Two of these walls, left and right, hang a drone's battery box from its hub, and each carries up to 300 N in a hard climb. From the middle of the box's underside, the hub's face is 266 mm up, with M4 screws coming down at 58 mm out, ±35 mm along; the floor's upturned lip is riveted to the wall's inside at 13 mm up, 0 and ±60 mm along, and front panel and door fasten with M4 at ±75 mm along, 32 and 102 mm up. The packs and their guides need 116.5 mm to each side, up to 158.5 mm high, and handles above them 63 mm, while leg fittings come in to 79 mm beside the hub, and screw heads 7.6 mm wide stand 2.2 mm down from its face at 59 mm out, ±63 mm along, and at 72 mm out, ±86 mm along; the box is 180 mm long, stands outdoors, and 200 walls are needed a year.

The packs need width below and the leg fittings take it away above, so the wall steps in: up at 118 mm, across a shoulder at 160, up a neck at 70, then in under the hub as a tab. One strip of 1.5 mm 5052-H32, laser-cut and bent three times, makes all of it; this alloy bends without cracking.

The 300 N acts 59 mm outboard of the hub screws. Floor and hub balance that with about 71 N sideways, which bends the outer shoulder with 10 N m. Over 180 mm of sheet that is about 150 MPa, below yield but the highest stress in the piece.

The tab is 100 mm long, and the neck's edges beside it stop 5 mm below the hub, so that both clear the screw heads there. Hub screws enter clinched nuts, so nobody has to hold a nut inside the box. Front and rear holes are alike at 5.4 mm, for a clinched nut or a passing screw, so one part serves both sides.

The model, in OpenSCAD:

```openscad
// Box side. Wall, shoulder, neck and the tab that hangs from the hub.

$fn = 96;
eps = 0.01;

ARM_Z = 798;
CLINCH_HOLE_M4 = 5.4;
PLATE_T = 2;
HUB_GAP = 36;
HUB_BOTTOM = ARM_Z - HUB_GAP / 2 - PLATE_T;
BAR_D = 12;
BAR_Z = 506;
BOX_Z = BAR_Z + BAR_D / 2;
BOX_W = 236;
BOX_L = 180;
BOX_SHOULDER = 160;
BOX_NECK_W = 140;
BOX_H = HUB_BOTTOM - BOX_Z;
SHEET_T = 1.5;
BEND_R = 1.5;
RIVET_YS = [-60, 0, 60];
RIVET_Z = 13;
RIVET_HOLE = 3.1;
TAB_END = 50;
TAB_L = 100;
TAB_SCREW = [58, 35];
BOX_EAVE = 5;
END_SCREW_Y = 75;
END_SCREW_ZS = [32, 102];

wall = (BOX_W - SHEET_T) / 2;
neck = (BOX_NECK_W - SHEET_T) / 2;
shoulder = BOX_SHOULDER - SHEET_T / 2;
tab = BOX_H - SHEET_T / 2;
mid_r = BEND_R + SHEET_T / 2;

function arc(c, r, from, to, n = $fn / 4) =
    [for (i = [0 : n]) let (a = from + (to - from) * i / n) c + r * [cos(a), sin(a)]];

// One face of the sheet, at distance d outside its middle line.
function face(d) = concat(
    [[wall + d, 0]],
    arc([wall - mid_r, shoulder - mid_r], mid_r + d, 0, 90),
    arc([neck + mid_r, shoulder + mid_r], mid_r - d, 270, 180),
    arc([neck - mid_r, tab - mid_r], mid_r + d, 0, 90),
    [[TAB_END, tab + d]]
);

function reversed(pts) = [for (i = [len(pts) - 1 : -1 : 0]) pts[i]];

module bent_section() {
    polygon(concat(face(SHEET_T / 2), reversed(face(-SHEET_T / 2))));
}

module wall_hole(y, z, d) {
    translate([0, y, z])
        rotate([0, 90, 0])
            cylinder(d = d, h = BOX_W / 2 + eps);
}

difference() {
    rotate([90, 0, 0])
        linear_extrude(BOX_L, center = true)
            bent_section();

    for (way = [-1, 1])
        translate([-BOX_W / 2, way * (TAB_L + BOX_L) / 2 - BOX_L / 2, BOX_H - BOX_EAVE])
            cube([BOX_W, BOX_L, BOX_EAVE + eps]);

    for (way = [-1, 1])
        translate([TAB_SCREW[0], way * TAB_SCREW[1], BOX_H - SHEET_T - eps])
            cylinder(d = CLINCH_HOLE_M4, h = SHEET_T + 2 * eps);

    for (y = RIVET_YS)
        wall_hole(y, RIVET_Z, RIVET_HOLE);

    for (y = [-END_SCREW_Y, END_SCREW_Y], z = END_SCREW_ZS)
        wall_hole(y, z, CLINCH_HOLE_M4);
}
```
